Design the hub that carries an encoder's glass code disc and a small ring magnet on the tail of a motor shaft. The disc gives the angle; the magnet, magnetised across, lets two sensors count turns.

All distances are from the end of the shaft's tail, positive to the rear.
- Tail: 7.98 in diameter, 8 long, with an M3 thread 6 deep in its end.
- Disc: glass, 28 outside, 13 bore, 1 thick; its front face belongs at +0.5. It will be centred to 0.005 on the turning shaft and then bonded, so it needs a little freedom sideways.
- Magnet: 12 outside, 6 bore, 2 thick; front face at +1.0, bonded.
- Sensor board: front face at +4.0, with a 7 hole on the axis.
- Bearing plate: rear face round the shaft at -4.7.

Top speed is 6,000 rpm. The air round it reaches 85 °C, and storage may be at -20 °C. Quantity: 20,000 a year.

Disc and magnet both have to sit close behind the tail, so the hub is a stepped cap, turned from 6061-T6 bar. Aluminium leaves the magnet's field alone; a steel hub under it would short part of that field.

An 8.0 bore, 4 deep, fits the tail with 0.01 a side, and its floor rests on the tail's end, which sets every height. The 18 outside gives the disc a seat 2.5 wide for the bond.

The disc's pilot is 12.96 across and 0.5 high. Its 0.02 a side is the freedom for centring. At 85 °C aluminium outgrows glass by 13 x 14e-6 x 65 = 0.012 on the diameter, so the pilot cannot burst the disc.

The pilot's top carries the magnet, which sinks into the disc's bore. A 5.9 step, 0.5 high, locates it. An M3 x 6 screw clamps the hub through a 3.4 hole; its 5.6 head sits on that step, inside the magnet.

The part in CadQuery (millimetres):

```python
"""Code hub. z = 0 is its open end, 4 in front of the end of the shaft's tail, and z runs to the rear.

A name that ends in _AT is a distance behind the face of the motor's mounting flange.
"""

import cadquery as cq

CHAMFER = 0.3
CLEAR = {2: 2.4, 3: 3.4}
TAIL_D = 8
TAIL_AT = 122.5
CODE_HUB_AT = 118.5
CODE_HUB_D = 18
CODE_AT = 123
CODE_BORE = 13
CODE_T = 1
CODE_PILOT_D, CODE_PILOT_H = CODE_BORE - 0.04, 0.5
TURN_MAGNET = 12, 6, 2  # outside, bore, thickness

CODE_SEAT, CODE_FLOOR = CODE_AT - CODE_HUB_AT, TAIL_AT - CODE_HUB_AT

hub = (
    cq.Workplane("XY")
    .circle(CODE_HUB_D / 2)
    .extrude(CODE_SEAT)
    .faces(">Z")
    .workplane()
    .circle(CODE_PILOT_D / 2)
    .extrude(CODE_PILOT_H)
    .faces(">Z")
    .workplane()
    .circle((TURN_MAGNET[1] - 0.1) / 2)
    .extrude(CODE_T - CODE_PILOT_H)
    .faces(">Z")
    .workplane()
    .hole(CLEAR[3])
    .faces("<Z")
    .workplane()
    .hole(TAIL_D, CODE_FLOOR)
    .faces("<Z")
    .edges(cq.selectors.RadiusNthSelector(0))
    .chamfer(CHAMFER)
)

result = hub
```
